On a ride-on machine, the driver's seat and a grab rail need a raised base on top of a 2 mm sheet-metal box.

Datum: the box's top, under the seat's centre; x right, y forward, in mm.

- Seat: four M8 screws from below at x = ±170, y = ±150. A lead passes through a 25 mm grommet at the centre.
- Rail: two feet, each with two M8 screws at x = −291; y = 214 and 246, and y = −226 and −194. They go in from above, into the threads of an 8 mm steel pad under each foot, 110 × 56, welded to the base's underside from x = −337 to −227.
- Seat and rail both stand at z = 38.
- The box's top has an opening from x = −250 to 250 and y = −230 to 210, for reaching the seat's screws.
- Room: x = −350 to 290, y = −345 to 270. The box's top sheet ends at x = −346, where it is welded to the box's left side, 2 mm thick.
- Loads: 1,000 N on the seat; 500 N sideways on the rail, 266 mm above its feet.
- Outdoors, washed daily.

The box's top is mostly opening, so the load has to go round it. I use an upturned tray whose four walls stand outside the opening, at least 30 mm from its edge. Three stand on the sheet; the left one stands on the box's edge, with 1 mm of its 3 mm on the sheet and the rest over the weld to the box's side. Seat and rail then share one stiff base.

It is folded from 3 mm DC01, with all four walls bent down from the top. The corners stay open by a small gap, so the blank folds without clashing. At 38 mm the walls stiffen the rim and give the screw heads room. The tray is welded to the box, and painted against the daily wash.

The rail is the harsher load: 500 N × 0.266 m puts 133 N·m into one foot. The pad under the foot spreads this over 110 mm of the sheet. The holes lie about 55 mm from the left wall but 570 mm from the right one, so the sheet beside the pad still has to bend with it; whether it holds the moment is to be tested.

The seat's screws are further from the walls, 110 to 190 mm, so the middle will spring a little under the driver. How much is still to be tested.

The model, in build123d:

```python
"""Plinth. Drawn where it stands on the machine: the brief's datum lies at (-105, 780, 1072), with the same axes."""

import math
from build123d import *

HALF, PLATE_T, SKIN_T = 455, 4, 2
INNER = HALF - PLATE_T
FRONT_Y = 1050
COWL_FOOT_Y = 432
BOX_Z = 1072
PLINTH_Z = 1110
ARMREST_X = 190
SEAT_AT, SEAT_HOLES = (-105, 780), [(x, y) for x in (-170, 170) for y in (-150, 150)]
GRAB_X = -420
GRAB_FOOT_T = 8
GRAB_LINE, GRAB_HOLES = [(1010, PLINTH_Z + GRAB_FOOT_T), (1010, 1332), (570, 1376), (570, PLINTH_Z + GRAB_FOOT_T)], [(24, -16), (24, 16)]
GROMMET_HOLE = 25
CLEAR = {4: 4.5, 5: 5.5, 6: 6.6, 8: 9, 10: 11, 12: 13.5, 14: 15.5, 16: 17.5}  # clearance holes, ISO 273
UP = (0, 0, 1)
CUT = Mode.SUBTRACT


def level(z):
    """Sketches in x, y."""
    return Plane.XY.offset(z)


def moved(spots, u=0, v=0):
    return [(a + u, b + v) for a, b in spots]


def circles(d, spots=((0, 0),), plane=Plane.XY):
    return Sketch([plane * Pos(*p) * Face(Wire.make_circle(d / 2)) for p in spots])


def set_back(corners, normal, backs):
    """A facet with each edge moved inward by its own amount."""
    count = len(corners)
    inward = [normal.cross(corners[(i + 1) % count] - corners[i]).normalized() for i in range(count)]
    straight = [inward[i - 1].dot(inward[i]) > 1 - 1e-9 for i in range(count)]
    backs = [max(backs[i], backs[i - 1] * straight[i], backs[(i + 1) % count] * straight[(i + 1) % count]) for i in range(count)]
    points = []
    for i, corner in enumerate(corners):
        m, n, c = inward[i - 1], inward[i], inward[i - 1].dot(inward[i])
        points.append(corner + n * backs[i] if straight[i] else corner + (m * (backs[i - 1] - c * backs[i]) + n * (backs[i] - c * backs[i - 1])) / (1 - c * c))
    return points


def folded(facets, t, r, out, gap=0.5):
    """Sheet metal. The facets are one face of the sheet with sharp corners, and the metal lies toward out from the first.
    Each further facet is bent, with inside radius r, from the first one that shares an edge with it; other shared edges are open corners."""
    facets = [[Vector(p) for p in f] for f in facets]
    edges = lambda f: list(zip(f, f[1:] + f[:1]))
    normal = lambda f: sum((a.cross(b) for a, b in edges(f)), Vector()).normalized()
    shared = lambda f, g: [(i, j) for i, (a, b) in enumerate(edges(f)) for j, (c, d) in enumerate(edges(g)) if min((a - d).length + (b - c).length, (a - c).length + (b - d).length) < 1e-3]
    if normal(facets[0]).dot(Vector(out)) < 0:
        facets[0].reverse()
    backs, bends = [[0] * len(f) for f in facets], []
    for k in range(1, len(facets)):
        parent, *others = [p for p in range(k) if shared(facets[p], facets[k])]
        i, j = shared(facets[parent], facets[k])[0]
        if (facets[parent][i] - facets[k][j]).length < 1e-3:
            facets[k].reverse()
            i, j = shared(facets[parent], facets[k])[0]
        (a, b), n, m = edges(facets[parent])[i], normal(facets[parent]), normal(facets[k])
        convex = n.cross(m).dot(b - a) > 0
        radius, angle = r if convex else r + t, n.get_angle(m)
        backs[parent][i] = backs[k][j] = radius * math.tan(math.radians(angle / 2))
        bends.append((parent, i, k, j, -radius if convex else radius, angle))
        for p in others:
            i, j = shared(facets[p], facets[k])[0]
            backs[p][i] = backs[k][j] = gap
    flats = [set_back(f, normal(f), b) for f, b in zip(facets, backs)]
    with BuildPart() as sheet:
        for f in flats:
            extrude(Face(Wire.make_polygon(f)), amount=t, dir=normal(f))
        for parent, i, k, j, radius, angle in bends:
            (a, b), (d, c), n = edges(flats[parent])[i], edges(flats[k])[j], normal(flats[parent])
            way = (b - a).normalized()
            a, b = a + way * max(0, (c - a).dot(way)), b + way * min(0, (d - b).dot(way))
            revolve(Face(Wire.make_polygon([a, b, b + n * t, a + n * t])), Axis(a + n * radius, way * (1 if radius < 0 else -1)), angle)
    return sheet.part


def upright(line, z0, z1):
    """The facets of a wall from z0 to z1 whose plan is a line of (x, y)."""
    return [[(*a, z0), (*b, z0), (*b, z1), (*a, z1)] for a, b in zip(line, line[1:])]


def tray(plan, z, rim, walls=None):
    """The facets of a plate at z with walls that reach to rim."""
    sides = upright([*plan, plan[0]], z, rim)
    return [[(*p, z) for p in plan], *(sides if walls is None else [sides[k] for k in walls])]


BOX_FRONT = FRONT_Y - SKIN_T

top = level(PLINTH_Z)
plan = [(1 - INNER, COWL_FOOT_Y + 10), (ARMREST_X - 15, COWL_FOOT_Y + 10), (ARMREST_X - 15, BOX_FRONT - 6), (1 - INNER, BOX_FRONT - 6)]
with BuildPart() as p:
    add(folded(tray(plan, PLINTH_Z - 3, BOX_Z), 3, 3, UP))
    extrude(circles(CLEAR[8], moved(SEAT_HOLES, *SEAT_AT), top), amount=-3, mode=CUT)
    extrude(circles(GROMMET_HOLE, [SEAT_AT], top), amount=-3, mode=CUT)  # for the seat switch's lead
    extrude(circles(CLEAR[8], [h for y, _ in (GRAB_LINE[0], GRAB_LINE[-1]) for h in moved(GRAB_HOLES, GRAB_X, y)], top), amount=-3, mode=CUT)

result = p.part
```
